The engine of a demining vehicle breathes through a low slotted drum on top of its filter housing. The drum is open at the top and needs closing.

Requirements:
- The drum is a rolled steel ring, 330 mm outside diameter, 6 mm wall, 44 mm high. Its top edge is flat and level, and air enters only through its side slots.
- Keep out rain, falling soil and stones thrown up by the rotor.
- Carry a mechanic's foot: 1 kN on a patch 100 mm across, in the middle.
- It never has to come off; the filter is reached by raising the engine cover, housing and all.
- Outdoors, -20 to +45 °C, 40 a year.

A flat disc is enough, because nothing passes through it and it stays on for good. It is laser-cut from S355, welded to the drum and painted with it.

The diameter is 340 mm, 5 mm more than the drum all round. That ledge gives the fillet weld a corner to sit in, and lets water drip clear of the drum's wall.

Thickness is 6 mm, the same as the drum, so both sides of the weld heat alike. With the foot load in the middle and the edge taken as merely resting on the ring, the plate sees about 33 MPa. A dished lid would shed water better, but it would need a forming step that this load does not call for.

The part in FreeCAD (millimetres):

```python
"""Intake lid."""

import FreeCAD as App
import Part
from FreeCAD import Vector

ORIGIN = Vector(0, 0, 0)
DRUM_T = 6
INTAKE_D = 330

part = Part.makeCylinder((INTAKE_D + 10) / 2, DRUM_T, ORIGIN)

result = part
Part.show(result)
```
